- Drives the brush roller of a floor cleaner from a belt pulley, at 1,000 rpm and up to 0.9 N·m.
- Datum: the face of the bearing block toward the roller; outward is positive, in mm.
- Two 608 bearings (8 x 22 x 7) at 0 to 7 and 8.9 to 15.9. A shoulder against an inner ring may be 12.5 across at most.
- Pulley: bore 8.02, from 17.5 to 27.5, held by an M4 set screw; a spacer ring separates it from the bearing. The belt pulls with 80 N at 22.5.
- The brush housing's wall, from −3 to −0.5, has a 12 hole for the shaft.
- Roller: a square socket of 8.08, mouth at −4.5, 6 deep. To come out, the roller slides 6 away from the block and then drops.
- Dust, hair and damp.
- 1,000 a year.

The roller has only 6 mm to slide, so the drive must let go within that. An 8 mm square reaches 5.5 mm into the socket and is clear after the slide. Its corners are cut to an 11 mm circle, and the tip tapers to a round end, which the socket takes at any angle; the roller is then turned by hand, by 45° at most, until the flats meet and it slides on. Over its 1.5 mm the taper comes down to 7 mm across, 0.54 mm a side less than the socket, so the roller needn't be held dead in line. A taper that ended at 8 mm would cut only the square's corners and leave 0.04 mm a side.

Next to the square, an 11 mm collar, 4 mm long, bears on the first bearing. It touches the inner ring only and passes the wall's hole with 0.5 mm all round.

From the block's face outward the shaft is 7.99 mm thick and 28 mm long; bearings, spacer and pulley slide on from that end. This leaves the inner rings about 0.01 mm loose, and as the shaft turns while the belt always pulls the same way, they would creep and wear it. I therefore set both rings on the shaft with retaining compound, kept out of the balls and cured before the block meets the plastic housing. Stainless steel slows the cure, so the shaft is wiped with activator first. A worn bearing is then changed together with the shaft. The belt pulls 10.1 mm beyond the middle of the outer bearing: 80 × 10.1 = 810 N·mm, or 16 MPa.

I turn it from stainless steel 303, because damp dust reaches it, and mill the square afterwards.

The model, in build123d:

```python
"""Roller shaft. The pulley's shaft, whose square end drives the roller. It lies along Z, outward up; the bearing block's face toward the roller is at z = DRIVE_X, 88.5."""

from build123d import *

TUNNEL_X = (-104, 85.5)
HEAD_WALL = 2.5
ROLLER_BEARING = (8, 22, 7, 12.5)
DRIVE_X = TUNNEL_X[1] + HEAD_WALL + 0.5
DOG_W = 8
DOG_D = 11
DOG_X = (DRIVE_X - 10, DRIVE_X - 4)
BELT_W = 9
BELT_X = 111
CUT = Mode.SUBTRACT


def turned(points, mode=Mode.ADD, rounds=()):
    """Revolves an outline of (radius, z) about Z; rounds lists (point, radius)."""
    with BuildSketch(Plane.XZ, mode=Mode.PRIVATE) as section:
        Polygon(*points, align=None)
        for point, r in rounds:
            fillet(section.vertices().sort_by_distance((*point, 0))[0], r)
    return revolve(section.sketch, axis=Axis.Z, mode=mode)


def level(z):
    return Plane.XY.offset(z)


ROLLER_END, ROLLER_SEAT = BELT_X + BELT_W / 2 + 1, ROLLER_BEARING[0] / 2 - 0.005  # g6; the bearings' inner rings are set with retaining compound


def roller_shaft_outline():
    r, collar, tip = ROLLER_SEAT, DOG_D / 2, DOG_X[0]
    return [(0, ROLLER_END), (r - 0.5, ROLLER_END), (r, ROLLER_END - 0.5), (r, DRIVE_X), (collar, DRIVE_X), (collar, tip + 1.5), (collar - 2, tip), (0, tip)]  # the tip ends inside the square's flats, to lead into the socket


with BuildPart() as p:
    turned(roller_shaft_outline())
    with BuildSketch(level(DOG_X[0])):
        Circle(DOG_D)
        Rectangle(DOG_W, DOG_W, mode=CUT)
    extrude(amount=DOG_X[1] - DOG_X[0], mode=CUT)

result = p.part
```
